A robot's upper shell is an open ring of 1 mm steel sheet, 179 mm high. Its top edge must keep the shape of the deck that drops into it, and the deck's edge must be sealed. Datum: the shell's top edge.

- Shell's inside at the top: 467 wide, about 700 long, rear corner radius 39, front bowed to about R1600 and leaning outward by 7.5° toward the top. The straight sides are 611 long.
- Deck: same outline with a gap of 1 mm all round; underside 2 below the datum.
- Seal: foam tape 6 wide and 3 thick, to be squeezed to 2 under the deck.
- A hand pushing on a side with 20 N must not close the gap.
- The shell is lifted off over a frame 370 wide and 612 long.
- The shell is welded and then coated. The deck is coated too; each coat is up to 0.12 thick.
- 200 a year.

A flat ring inside the shell does both jobs: it holds the outline and gives the tape a seat. It is laser-cut in one piece from 1.5 mm DC01, so the cut itself sets the shape, and smaller parts can be nested in its middle. It is tacked in and coated with the shell.

The outside follows the shell's inner face with 0.05 mm of play at the sides and rear, and up to 0.5 mm at the leaning bow. Tacks alone would leave this joint open, and water would run through it past the tape. So a bead of polyurethane sealant closes it all round; it is laid from underneath, clear of the tape, and after coating, as the oven would spoil it. The top lies 4 mm below the shell's edge, which leaves 2 mm for the squeezed tape.

The width is 10 mm. As a beam on edge it has 1.5 × 10³ / 12 = 125 mm⁴. The corners do not clamp the long sides, as the short sides bend too: they hold about two thirds of the clamped end moment, so 20 N in the middle of 611 mm bends the bare ring by F L³ / (96 E I) = 1.8 mm. The coats leave only 0.76 mm of the gap, so the shell's own wall must help. Tacked to it every 50 mm, the rim works together with a strip of wall some 20 mm high: that makes 390 mm⁴ and a bend of 0.6 mm, inside the gap. At 8 mm wide it would bend 1.0 mm and close it. The tape has 2 mm of rim on either side, and the opening clears the frame easily.

CAD program (build123d, mm):

```python
"""Shell rim. Its underside is z = 0, which lies 5.5 below the shell's top edge; +y is the front. The heights among the constants are above the floor."""

import math
from build123d import *

FAR = 1000
SKIN_T, TRIM_T, SHEET_T = 1, 0.5, 1.5
HALF_W = 470 / 2 - TRIM_T
TAIL_Y = -704 / 2 + TRIM_T
CORNER_R = 40
CORNER_X = HALF_W - CORNER_R
BOW_R, BOW_FLAT = 1600, 3
DECK_TOP, DECK_T = 376, 4
DECK_Z = DECK_TOP - DECK_T
RIM_W = 10
SEAL_FITTED = 2
SEAL_Z = DECK_Z - SEAL_FITTED
SHELL_TOP = 374
SHELL_NOSE = (352, SHELL_TOP, 7.5)  # y of the bow's apex at this height, and its lean
BOW_HALF = math.asin(CORNER_X / math.hypot(BOW_R - CORNER_R, BOW_FLAT)) - math.atan2(BOW_FLAT, BOW_R - CORNER_R)
NOSE_DEPTH = BOW_R - (BOW_R - CORNER_R) * math.cos(BOW_HALF) + BOW_FLAT * math.sin(BOW_HALF)  # from the apex to where the corners end


def tail(inset):
    """Plan of the body from the rear, inset from the covers' outside."""
    with BuildSketch() as plan:
        with Locations((0, TAIL_Y + inset)):
            RectangleRounded(2 * (HALF_W - inset), FAR, CORNER_R - inset, align=(Align.CENTER, Align.MIN))
    return plan.sketch


def nose(inset):
    """Plan of the bowed front, with the covers' apex at y = 0."""
    out, along = Vector(math.sin(BOW_HALF), math.cos(BOW_HALF)), Vector(math.cos(BOW_HALF), -math.sin(BOW_HALF))
    bow_end = Vector(0, -BOW_R) + out * (BOW_R - inset)
    side = Vector(HALF_W - inset, -NOSE_DEPTH)
    with BuildSketch() as plan:
        with BuildLine():
            Line(bow_end, bow_end + along * BOW_FLAT)
            RadiusArc(bow_end + along * BOW_FLAT, side, CORNER_R - inset)
            Line(side, (side.X, -FAR))
            mirror(about=Plane.YZ)
            Line((side.X, -FAR), (-side.X, -FAR))
            ThreePointArc((-bow_end.X, bow_end.Y), (0, -inset), bow_end)
        make_face()
    return plan.sketch


def apex(front, z):
    return front[0] + (z - front[1]) * math.tan(math.radians(front[2]))


def inner_plan(front, z, gap, rear=-FAR):
    """A flat plate's outline that keeps a gap from the covers' inside at height z."""
    stretch = (1 / math.cos(math.radians(front[2])) - 1) * NOSE_DEPTH / 2
    with BuildSketch() as plan:
        with Locations((0, apex(front, z) - stretch)):
            add(nose(SKIN_T + gap))
        add(tail(SKIN_T + gap), mode=Mode.INTERSECT)
        with Locations((0, rear)):
            Rectangle(FAR, 2 * FAR, align=(Align.CENTER, Align.MIN), mode=Mode.INTERSECT)
    return plan.sketch


gap = 0.05  # to the shell's wall; a bead of sealant closes it from underneath, after coating
width = RIM_W
t = SHEET_T

with BuildPart() as band:
    with BuildSketch():
        add(inner_plan(SHELL_NOSE, SEAL_Z - SHEET_T, gap))
        add(inner_plan(SHELL_NOSE, SEAL_Z - SHEET_T, gap + width), mode=Mode.SUBTRACT)
    extrude(amount=t)

result = band.part
```
